- The tongue of a bitted horse turns this piece to keep itself busy. There are two on each mouthpiece, 800 a year.
- It runs on a fixed steel core of 10.2 mm diameter. Measured from the inner shoulder, the core is 27.9 mm long.
- A fixed face of 12.6 mm diameter stands at each end, with a 0.4 mm rounded rim. The core's root at the inner face has a 0.4 mm radius.
- It must turn freely without oil, in saliva, and be rinsed clean.
- No end gap may exceed 0.5 mm, or it may pinch the tongue.
- Thickness in the mouth: 8 to 19 mm.
- The jaw may press on it with up to 430 N.
- It should have a taste that makes the mouth water.

Copper gives the taste and runs on steel without oil. At 430 N the core bears on the 26.5 mm between the bore's chamfers with only 430/(10.2 × 26.5) = 1.6 MPa.

I turn it from bar. A stock 10.5 mm drill makes the bore, with 0.3 mm of clearance for saliva and rinse water. The length of 27.5 mm leaves 0.4 mm in all, so even when pushed to one end the gap stays under 0.5 mm.

The outside is a barrel: 12.6 mm at the ends, level with the fixed faces, and 14.6 mm in the middle, where the tongue finds it. The wall is 2.05 mm in the middle and 1.05 mm at the ends. The outer rims are rounded to 0.4 mm. The 0.5 mm chamfer in each end of the bore clears the core's 0.4 mm root radius even under load, when the jaw presses the bore on to the core. A 0.3 mm chamfer would clear it only while the roller runs centred: under load its edge would meet the radius 0.1 mm before the roller reaches the inner face, and rub there instead of turning freely. The 0.5 mm chamfers still leave 0.2 mm of flat on each end.

The part in FreeCAD (millimetres):

```python
"""Roller."""

import FreeCAD as App
import Part
from FreeCAD import Vector
import math

BORE_CHAMFER = 0.5  # clears the core's 0.4 mm root radius, even with the bore pressed on to the core
BAR_D, RIM_R = 12.6, 0.4  # the fixed faces and the roller's ends
ROLLER_D = 14.6
ROLLER_L = 27.5
ROLLER_BORE = 10.5

# the crown's arc, from its rise over half the length
rise = (ROLLER_D - BAR_D) / 2
crown_r = (rise**2 + (ROLLER_L / 2) ** 2) / (2 * rise)
crown_centre = Vector(ROLLER_D / 2 - crown_r, 0, ROLLER_L / 2)

# the rim's round, tangent to the end face and the crown
rim_x = crown_centre.x + math.sqrt((crown_r - RIM_R) ** 2 - (ROLLER_L / 2 - RIM_R) ** 2)
rim_centre = Vector(rim_x, 0, RIM_R)
outward = (rim_centre - crown_centre).normalize()
rim_end = Vector(rim_x, 0, 0)
rim_mid = rim_centre + (outward + Vector(0, 0, -1)).normalize() * RIM_R
rim_crown = rim_centre + outward * RIM_R

bore_end = Vector(ROLLER_BORE / 2 + BORE_CHAMFER, 0, 0)
bore_side = Vector(ROLLER_BORE / 2, 0, BORE_CHAMFER)


def other_end(p):
    return Vector(p.x, p.y, ROLLER_L - p.z)


section = Part.Face(
    Part.Wire(
        [
            Part.LineSegment(bore_end, rim_end).toShape(),
            Part.Arc(rim_end, rim_mid, rim_crown).toShape(),
            Part.Arc(rim_crown, Vector(ROLLER_D / 2, 0, ROLLER_L / 2), other_end(rim_crown)).toShape(),
            Part.Arc(other_end(rim_crown), other_end(rim_mid), other_end(rim_end)).toShape(),
            Part.LineSegment(other_end(rim_end), other_end(bore_end)).toShape(),
            Part.LineSegment(other_end(bore_end), other_end(bore_side)).toShape(),
            Part.LineSegment(other_end(bore_side), bore_side).toShape(),
            Part.LineSegment(bore_side, bore_end).toShape(),
        ]
    )
)

roller = section.revolve(Vector(0, 0, 0), Vector(0, 0, 1), 360)

result = roller
Part.show(result)
```
